The head of a benchtop plate washer moves 22 mm up and down on a miniature ball guide, which this column holds. Positions, in mm: x from the splash wall, y behind the lift screw, z above the deck. The screw, at x 83, can push the head against its top stop with 70 N.

Guide rail: 12 wide, 60 long, seat at y 19.5, middle at x 17, z 67.5, M3 holes 25 above and below. Its carriage is 27 wide, 34.7 long, and stands 3 to 13 off the seat. Its middle must stop at z 56.5 and 78.5.

Deck: M4 screws from below at x 48 and 64, y 22.5; 3 mm dowels at x 40 and 73, y 19. Wall: M3 at y 24, z 49 and 84. Sensor: M3 at x 41.5 and 60.5, z 78, seat at y 18.

A belt and its clamp pass underneath, up to x 32 and z 33. The roof is at z 99.5. Yearly: 1,500.

Guide seat and both stops belong in one piece, so the column is milled from aluminium 6061-T6, with these faces cut in one set-up, and anodised.

The rail lies in a channel 1.5 mm deep and 12.15 mm wide and is pushed against one side, which sets it upright. Shoulders above and below stop the carriage. They are 34.7 + 22 = 56.7 mm apart and overlap it by 3.5 mm.

The foot begins at x 35, 3 mm clear of the belt. Above z 36 the column reaches over the belt to the wall, where two M3 screws steady it. The inside corner has a 6 mm radius for the cutter.

At the top stop, 70 N tips the column about its foot's rear edge, 30 mm behind the lift screw: 70 x 30 = 2.1 N m. The two M4 screws, 7.5 mm from that edge, would take 280 N between them if they held alone, well within their strength. The height of 98.5 mm leaves 1 mm under the roof.

CAD program (CadQuery, mm):

```python
"""Lift column. x and z run as in the brief; y = 0 is the sensor's seat, 18 behind the lift screw."""

import cadquery as cq

DOWN = (0, 0, -1)
LEFT = (-1, 0, 0)
FORE = (0, -1, 0)
PITCH = {2: 0.4, 3: 0.5, 4: 0.7, 6: 1, 8: 1.25}  # metric coarse threads
DOWEL_TIGHT = 2.98
DECK = 56
WALL_X = -3
SENSOR_HOLES = (-9.5, 9.5)
GUIDE_W = 12
GUIDE_HOLES = (-25, 25)
CARRIAGE_L = 34.7
MANIFOLD_Z = 131
LIFT = (-21.5, 0.5)  # the head's travel, down and up from ARM_MID
ARM_H = 24
ARM_STEP = 9
ARM_Z = MANIFOLD_Z - ARM_STEP
ARM_MID = ARM_Z + ARM_H / 2
GUIDE_X = 14
LIFT_FLAG_X = 48
REGISTER = 1.5
REGISTER_ROOM = 0.15
COLUMN_W, COLUMN_Y, COLUMN_H = 78, (-5, 12), 98.5  # origin: on the deck at the wall, in the plane of its face
COLUMN_GAP = (ARM_MID - CARRIAGE_L / 2 + LIFT[0] - DECK, ARM_MID + CARRIAGE_L / 2 + LIFT[1] - DECK)  # its shoulders are the stops
COLUMN_NOTCH = (35, COLUMN_GAP[0] - 3)  # it overhangs the belt
COLUMN_FEET, COLUMN_PINS, COLUMN_SIDE = [(x, 4.5, 0) for x in (48, 64)], [(x, 1, 0) for x in (40, 73)], [(0, 6, z) for z in (49, 84)]
COLUMN_RAIL = [(GUIDE_X - WALL_X, REGISTER, sum(COLUMN_GAP) / 2 + z) for z in GUIDE_HOLES]
COLUMN_FACE = [(LIFT_FLAG_X - WALL_X + x, 0, ARM_MID - DECK) for x in SENSOR_HOLES]


def block(xs, ys, zs):
    return (
        cq.Workplane("XY")
        .box(xs[1] - xs[0], ys[1] - ys[0], zs[1] - zs[0], centered=False)
        .translate((xs[0], ys[0], zs[0]))
    )


def holes(body, points, out, d, depth):
    """Holes into the face that looks along out."""
    for p in points:
        body = body.cut(cq.Workplane(cq.Plane(origin=p, normal=out)).circle(d / 2).extrude(-depth))
    return body


def tapped(body, points, out, d, depth):
    body = holes(body, points, out, d, depth)
    return holes(body, points, out, d - PITCH[d], depth + 2 * PITCH[d])


def span(size, middle=0):
    return middle - size / 2, middle + size / 2


x, z = COLUMN_NOTCH
column = (
    cq.Workplane("XZ", origin=(0, COLUMN_Y[1], 0))
    .polyline([(x, 0), (COLUMN_W, 0), (COLUMN_W, COLUMN_H), (0, COLUMN_H), (0, z), (x, z)])
    .close()
    .extrude(COLUMN_Y[1] - COLUMN_Y[0])
    .edges(cq.selectors.NearestToPointSelector((x, sum(COLUMN_Y) / 2, z)))
    .fillet(6)
    .cut(block((0, COLUMN_W), (COLUMN_Y[0], 0), COLUMN_GAP))
    .cut(block(span(GUIDE_W + REGISTER_ROOM, GUIDE_X - WALL_X), (COLUMN_Y[0], REGISTER), (0, COLUMN_H)))
)
column = tapped(column, COLUMN_RAIL + COLUMN_FACE, FORE, 3, 7.5)
column = tapped(column, COLUMN_FEET, DOWN, 4, 11.5)
column = holes(column, COLUMN_PINS, DOWN, DOWEL_TIGHT, 11)
column = tapped(column, COLUMN_SIDE, LEFT, 3, 7)

result = column
```
